A robot's steering gear has a ball screw that pushes a sliding link. This end plate carries the driven end.

Datum: link axis; x rearward, y down, mm.

- Link Ø25: bush Ø28 × 15, wiper Ø33 × 5 outside.
- Screw at (−57.5, 0): bearing 12 × 32 × 10, held here; thrust 5 kN.
- Spacer columns at (−57.5, ±39): pilots Ø12 × 6, M6 screws.
- Motor inside the gear, 60 square: pilot Ø50, four M4 on a 49.5 square, shaft 29 long. Its pulley, 20.2 long, runs outside. Belt centres 77.6, adjustable.
- Chassis plate at x = 31.5: M8 screws at y = ±32, 6 mm dowel between.
- Hoods: M6 in the upper and lower edges at x = 2, −40, −88.
- Belt guard: M4 at (−99, ±40).
- Sensor: M4 screw at (−75, 40).
- Mud and spray. Four a year.

Link, screw and columns must stay parallel, so their seats are bored in one set-up in a single 6061 plate, 212 × 96 × 20 mm. Twenty millimetres holds the bush and the wiper end to end, and gives the edge threads enough metal.

The bearing sits 10 mm deep from the inner face. Behind it the bore narrows to 27 mm, which leaves a 2.5 mm shoulder: 5 kN on 231 mm² is 22 MPa. The thrust reaches the columns 39 mm away and bends the plate with 98 N m, under 30 MPa.

The motor's 29 mm shaft can't pass a 20 mm wall and still carry its pulley. A 68 mm square pocket, 12 mm deep, leaves 8 mm of wall there and 1 mm under the pulley. The motor's bore is 53 mm and its screw holes are slots, so it slides 3 mm in all to tension the belt.

The dowel's hole is reamed; the remaining holes are drilled and tapped in a jig.

CAD program (build123d, mm):

```python
"""Driven plate."""

import math
from typing import NamedTuple
from build123d import *

class Connector(NamedTuple):
    # A round socket that is screwed into a wall, and its keyed angled plug
    neck: float  # the thread in the wall
    flats: float
    barrel: float  # the coupling's thread
    plug: float
    high: float  # from the wall to the cable's axis
    reach: float  # of the elbow
    cable: float


CONNECTORS = {"Power": Connector(25, 30, 27, 33, 32, 56, 15), "Servo": Connector(20, 24, 17, 22, 28, 44, 10), "Signal": Connector(16, 19, 12, 16, 24, 36, 7)}
BULKHEAD_X, BULKHEAD_T = 80, 6  # inner faces from the axle
LINK_X = -117.5
SCREW_OFFSET = 57.5
BELT_CENTRES = 77.6
GEAR_PLATE_T, GEAR_H, GEAR_L = 20, 96, 212
GEAR_BACK = -BULKHEAD_X - BULKHEAD_T - LINK_X  # from the link to the bulkhead
GEAR_SCREW_Z = 32
SERVO_X = -SCREW_OFFSET - BELT_CENTRES
SERVO_WALL = 8
SERVO_HOLES = 24.75
SCREW_BEARING = (12, 32, 10)  # 7201
COLUMN_Y = 39
COLUMN_PILOT = (12, 6)
GEAR_PIN = (6, 16)
ADJUSTER_NOSE = 2
SENSOR_AT = (-75, -40)
GUARD_SCREWS = [(-99, 40), (-99, -40)]
HOOD_SCREW_X = (2, -40, -88)
LINK_BUSH = (28, 15)
WIPER = (33, 5)
COARSE = {3: 0.5, 4: 0.7, 5: 0.8, 6: 1, 8: 1.25, 10: 1.5, 12: 1.75}
FINE_PITCH, LEAD_IN = 1.5, 0.8
LIGHT, PRESS, TIGHT = 0.01, 0.03, 0.06  # interference: small bearings; keys and pins; wheel bearings, ball joints and bushes
CLEARANCE = {3: 3.4, 4: 4.5, 5: 5.5, 6: 6.6, 8: 9, 10: 11}
X, Y, Z = Vector(1, 0, 0), Vector(0, 1, 0), Vector(0, 0, 1)
ON = (Align.CENTER, Align.CENTER, Align.MIN)


def frame(origin, z=Z, x=None, y=None):
    """A place by its origin, its z axis and one other axis."""
    if y is not None:
        x = Vector(y).cross(Vector(z))
    return Plane(origin=origin, x_dir=x, z_dir=z).location


def rounding(before, corner, after):
    """Where the arc at a corner starts, passes and ends; a sharp corner is one point."""
    at = Vector(corner[:2])
    if len(corner) == 2:
        return [at]
    a, b = [(Vector(p[:2]) - at).normalized() for p in (before, after)]
    half = math.radians(a.get_angle(b)) / 2
    reach, rise = corner[2] / math.tan(half), corner[2] / math.sin(half) - corner[2]
    return [at + a * reach, at + (a + b).normalized() * rise, at + b * reach]


def outline(corners, plane=Plane.XY):
    """A sketch from corners (x, y), or (x, y, radius) where they are rounded."""
    if sum(a[0] * b[1] - b[0] * a[1] for a, b in zip(corners, [*corners[1:], corners[0]])) < 0:
        corners = corners[::-1]
    turns = [rounding(corners[k - 2], corners[k - 1], corner) for k, corner in enumerate(corners)]
    with BuildSketch(plane) as sketch:
        with BuildLine():
            for k, turn in enumerate(turns):
                Line(turns[k - 1][-1], turn[0])
                if len(turn) > 1:
                    ThreePointArc(*turn)
        make_face()
    return sketch.sketch


def oblong(x0, x1, y0, y1, radius):
    return [(x0, y0, radius), (x1, y0, radius), (x1, y1, radius), (x0, y1, radius)]


def spin(section, mode=Mode.ADD):
    """Turns a section of (radius, z) corners about z."""
    revolve(outline(section, Plane.XZ), Axis.Z, mode=mode)


def disc(d, z0, z1, bore=0, at=(0, 0), mode=Mode.ADD):
    """A round or a ring between two heights."""
    with BuildSketch(Plane.XY.offset(z0)) as sketch:
        with Locations(at):
            Circle(d / 2)
            if bore:
                Circle(bore / 2, mode=Mode.SUBTRACT)
    extrude(sketch.sketch, z1 - z0, mode=mode)


def pierce(d, points):
    """Holes right through along z."""
    with Locations(*points):
        Hole(d / 2)


def lead_in(d, z, at=(0, 0), way=-1):
    """Chamfers the mouth of a bore that goes from that height down, or up."""
    with Locations(frame((*at, z), Z * way)):
        Cone(d / 2 + LEAD_IN, d / 2, LEAD_IN, align=ON, mode=Mode.SUBTRACT)


class Bore(NamedTuple):
    """A drilled hole. kind: drill, flat (a counterbore), ream or tap; depth: of the full diameter, or of the thread."""
    at: tuple
    along: Vector
    d: float
    depth: float
    kind: str = "drill"
    blind: bool = False
    fine: float = 0

    @property
    def pitch(self):
        return self.fine or COARSE[self.d]

    @property
    def pilot(self):
        """Diameter and depth of the drill that goes first."""
        if self.kind == "drill":
            return self.d, self.depth
        if self.kind == "ream":
            return round(self.d - 0.5, 1), self.depth + 0.5
        return round(self.d - self.pitch + 0.01, 1), self.depth + 2.5 * self.pitch


def drill(bores):
    """Cuts the holes; a blind one has its pilot hole and the drill's point under it."""
    cutters = []
    for bore in bores:
        section = [(0, 0), (bore.d / 2, 0), (bore.d / 2, bore.depth), (0, bore.depth)]
        if bore.blind:
            d, deep = bore.pilot
            section[3:] = [*([(d / 2, bore.depth), (d / 2, deep)] if d < bore.d else []), (0, deep + 0.3 * d)]
        with BuildPart() as cutter:
            spin(section)
        cutters.append(frame(bore.at, bore.along) * cutter.part)
    if cutters:
        add(cutters, mode=Mode.SUBTRACT)


SCREW_AT, SERVO_AT = (-SCREW_OFFSET, 0), (SERVO_X, 0)
SERVO_PILOT_D, SERVO_POCKET, SERVO_SLOT_W, BEARING_RELIEF_D, BELT_TAKE_UP = 50, 68, 5, 27, 3  # the motor slides so far to tension the belt
GEAR_OUTLINE = [(GEAR_BACK, -GEAR_H / 2), (GEAR_BACK, GEAR_H / 2), (GEAR_BACK - GEAR_L, GEAR_H / 2, 4), (GEAR_BACK - GEAR_L, -GEAR_H / 2, 4)]
SERVO_SCREWS = [(SERVO_X + x, y) for x in (-SERVO_HOLES, SERVO_HOLES) for y in (-SERVO_HOLES, SERVO_HOLES)]
GEAR_EDGE_BORES = [*[Bore((GEAR_BACK, s * GEAR_SCREW_Z, -GEAR_PLATE_T / 2), -X, 8, 17, "tap", True) for s in (1, -1)],
                   *[Bore((x, s * GEAR_H / 2, -GEAR_PLATE_T / 2), -s * Y, 6, 11, "tap", True) for s in (1, -1) for x in HOOD_SCREW_X]]
GEAR_PIN_BORE = Bore((GEAR_BACK, 0, -GEAR_PLATE_T / 2), -X, GEAR_PIN[0] - PRESS, 10.5, "ream", True)
COLUMNS = [(-SCREW_OFFSET, s * COLUMN_Y) for s in (1, -1)]
COLUMN_SEAT, COLUMN_SINK = COLUMN_PILOT[1] + 1, 6.5  # depth of a pilot's seat, and of a screw head's
BUSH_SEAT_D, SCREW_SEAT_D = LINK_BUSH[0] - TIGHT, SCREW_BEARING[1] - LIGHT
SERVO_SEAT_D, SLIDING_SEAT_D, SLIDING_SEAT_DEEP = SERVO_PILOT_D + BELT_TAKE_UP, SCREW_BEARING[1] + 0.02, SCREW_BEARING[2] + ADJUSTER_NOSE
ADJUSTER_TAP = Bore((*SCREW_AT, -GEAR_PLATE_T), Z, SCREW_BEARING[1], GEAR_PLATE_T - SLIDING_SEAT_DEEP, "tap", fine=FINE_PITCH)
SERVO_POCKET_OUTLINE = oblong(SERVO_X - SERVO_POCKET / 2, SERVO_X + SERVO_POCKET / 2, -SERVO_POCKET / 2, SERVO_POCKET / 2, 10)
GEAR_SOCKETS = {"Servo": SERVO_AT, "Signal": (-98, -25)}


def gear_face_bores(driven):
    """The plate's inner face is z = 0. The driven plate is turned over, so that its sensor hole lies on the other side."""
    bores = [Bore((SENSOR_AT[0], SENSOR_AT[1] * (-1 if driven else 1), 0), -Z, CLEARANCE[4], GEAR_PLATE_T)]
    bores += [Bore((*p, 0), -Z, CLEARANCE[6], GEAR_PLATE_T) for p in COLUMNS]
    if not driven:
        return bores + [Bore((*p, 0), -Z, CONNECTORS[name].neck, GEAR_PLATE_T, "tap", fine=FINE_PITCH) for name, p in GEAR_SOCKETS.items()]
    return bores + [GEAR_PIN_BORE] + [Bore((*p, 0), -Z, 4, GEAR_PLATE_T, "tap") for p in GUARD_SCREWS]


COLUMN_SINKS = [Bore((*p, -GEAR_PLATE_T), Z, 11, COLUMN_SINK, "flat") for p in COLUMNS]
driven = True

seat, deep = (SCREW_SEAT_D, SCREW_BEARING[2]) if driven else (SLIDING_SEAT_D, SLIDING_SEAT_DEEP)
with BuildPart() as plate:
    extrude(outline(GEAR_OUTLINE), -GEAR_PLATE_T)
    pierce(BUSH_SEAT_D, [(0, 0)])
    disc(seat, -deep, 0, at=SCREW_AT, mode=Mode.SUBTRACT)
    disc(WIPER[0], -GEAR_PLATE_T, WIPER[1] - GEAR_PLATE_T, mode=Mode.SUBTRACT)
    lead_in(BUSH_SEAT_D, 0)
    lead_in(seat, 0, SCREW_AT)
    for point in COLUMNS:
        disc(COLUMN_PILOT[0], -COLUMN_SEAT, 0, at=point, mode=Mode.SUBTRACT)
    if driven:
        pierce(BEARING_RELIEF_D, [SCREW_AT])
        extrude(outline(SERVO_POCKET_OUTLINE), SERVO_WALL - GEAR_PLATE_T, mode=Mode.SUBTRACT)
        pierce(SERVO_SEAT_D, [SERVO_AT])
        with BuildSketch(), Locations(*SERVO_SCREWS):
            SlotCenterToCenter(BELT_TAKE_UP, SERVO_SLOT_W)
        extrude(amount=-GEAR_PLATE_T, mode=Mode.SUBTRACT)
    drill(GEAR_EDGE_BORES + gear_face_bores(driven) + COLUMN_SINKS + ([] if driven else [ADJUSTER_TAP]))

result = plate.part
```
